We need 150 a year of a part that shields the rear edge of an open toothed belt, and the heads of three M5 sensors, on the front of a flat mounting plate. Measure across from the middle and up from the line of the two upper pulleys, which stand at ±97.5. The belt runs round them and down both sides; near the plate, it and its attachment reach a radius of 33.2 mm. Its rear edge is 2.5 mm ahead of the plate, and a steel follower passes 7.5 mm ahead. The sensors stand at (±138, -55) and (-58, 40.5), with their faces 6.5 mm ahead. The plate has M4 clearance holes at (±138, -70), (±138, -6) and (±45, 40.5). Room ends 46 mm above the pulleys' line and 49 mm outside their centres.

The guard has to follow the belt closely outside and stay behind the follower. A flat arch does both, so I laser cut it from 6 mm aluminium; no bend is needed.

Its inner edge has a radius of 35.5 mm about each pulley centre, 2.3 mm clear of the belt's attachment. The belt's edge starts 2.5 mm from the plate, so a 6 mm guard covers its last 3.5 mm and still leaves 1.5 mm to the follower.

The band is 10 mm wide. That leaves 2.25 mm beside each 5.5 mm sensor hole and keeps the outer edge inside the room given. The sensors' faces stand 0.5 mm proud, so they look at the follower freely while their sides are protected.

Six M4 threads go right through the band, drilled and tapped in a jig after cutting. The screws come from behind the plate, so no head lies in the follower's way. The legs end 80 mm below the pulleys' line.

The model, in CadQuery:

```python
"""Belt guard. Shields the belt's rear edge and the heads of the sensors.
x runs across from the middle and y up, with y = 0 lying 16 below the line of the two upper pulleys; z runs forward from the mounting plate."""

import cadquery as cq

CLEAR = {3: 3.4, 4: 4.5, 5: 5.5, 6: 6.6, 8: 9}
PULLEY_X = 97.5
UPPER_V = 16
GUARD_R, GUARD_W, GUARD_T, GUARD_BOTTOM = 35.5, 10, 6, -64
GUARD_MID = GUARD_R + GUARD_W / 2
GUARD_SCREWS = [(s * x, v) for s in (-1, 1) for x, v in ((PULLEY_X + GUARD_MID, -54), (PULLEY_X + GUARD_MID, 10), (45, UPPER_V + GUARD_MID))]
PIN_LOW = -39
HOME_X = -58
SENSORS = [(-PULLEY_X - GUARD_MID, PIN_LOW), (HOME_X, UPPER_V + GUARD_MID), (PULLEY_X + GUARD_MID, PIN_LOW)]  # left end, home, right end


def arch(radius, bottom):
    """A plate with the outline at that radius round the two upper pulleys, closed at the bottom."""
    return (
        cq.Workplane("XY", origin=(0, bottom, 0))
        .box(2 * (PULLEY_X + radius), UPPER_V + radius - bottom, GUARD_T, centered=(True, False, False))
        .edges("|Z and >Y")
        .fillet(radius)
    )


result = (
    arch(GUARD_R + GUARD_W, GUARD_BOTTOM)
    .cut(arch(GUARD_R, GUARD_BOTTOM))
    .faces(">Z")
    .workplane(origin=(0, 0, 0))
    .pushPoints(GUARD_SCREWS)
    .hole(4)
    .faces(">Z")
    .workplane(origin=(0, 0, 0))
    .pushPoints(SENSORS)
    .hole(CLEAR[5])
)
```
